Inside the head of a press, the crankshaft runs in a long steel tube. This part holds the tube's rear end between the frame's two cheeks. Heights are from the shaft's axis.
1. Tube: 171.45 mm outside, square to the part; its bearing seats are machined after the frame is welded.
2. Cheeks: inner faces 378.2 mm apart, the axis midway.
3. The frame's top is 130 mm above the axis. Below, there is room down to 400 mm.
4. Load: the overhung crank presses the tube down here with 76 kN at every full blow.
5. Oil for the rear bearing comes from an M8 x 1 elbow on top and must reach a 5 mm hole in the top of the tube, in this part's middle plane.
6. Quantity: 60 a year.

A flat S235 plate does this: laser-cut to outline and bore, drilled once, and welded to tube and cheeks.

It runs from the frame's top to 320 mm below the axis. That gives 450 mm of joint at each cheek, so 76 kN comes to only 84 N per millimetre of joint. On the tube's width the load is 76,000/(171 x 25.4) = 17 MPa.

The thickness of 25.4 mm also makes room for the oil. A 5 mm drilling goes down from the top edge into the bore, with 10 mm of steel on either side, and opens into the M8 x 1 port, 10 mm deep. No pipe is needed between port and tube, provided that the tube is welded all round on both faces of the plate. The oil crosses the gap between bore and tube, and any break in these two welds would let it out before it reaches the bearing.

The bore is 0.4 mm larger than the tube, so that the tube slides in for welding. It need not be finer, because the bearing seats are cut afterwards.

CAD program (OpenSCAD, mm):

```openscad
// Rear wall, lying flat: the origin is on the shaft's axis, y points up in the press.
// The heights named _Z are from the floor.

$fn = 96;

PLATE_16 = 15.88;
PLATE_25 = 25.4;
HALF = 205;  // over the side plates
INNER = HALF - PLATE_16;
TOP_Z = 1650;
SHAFT_Z = 1520;
REAR_WALL_Z = 1200;
TUBE_D = 171.45;

top = TOP_Z - SHAFT_Z;
eps = 0.01;

// A hole down from the middle of the top edge.
module drill(d, depth) {
    translate([0, top + eps, PLATE_25 / 2])
        rotate([90, 0, 0])
            cylinder(d = d, h = depth + eps);
}

difference() {
    translate([-INNER, REAR_WALL_Z - SHAFT_Z, 0])
        cube([2 * INNER, TOP_Z - REAR_WALL_Z, PLATE_25]);

    translate([0, 0, -eps])
        cylinder(d = TUBE_D + 0.4, h = PLATE_25 + 2 * eps, $fn = 360);

    drill(5, top);
    drill(8, 10);  // M8 x 1 oil port
}
```
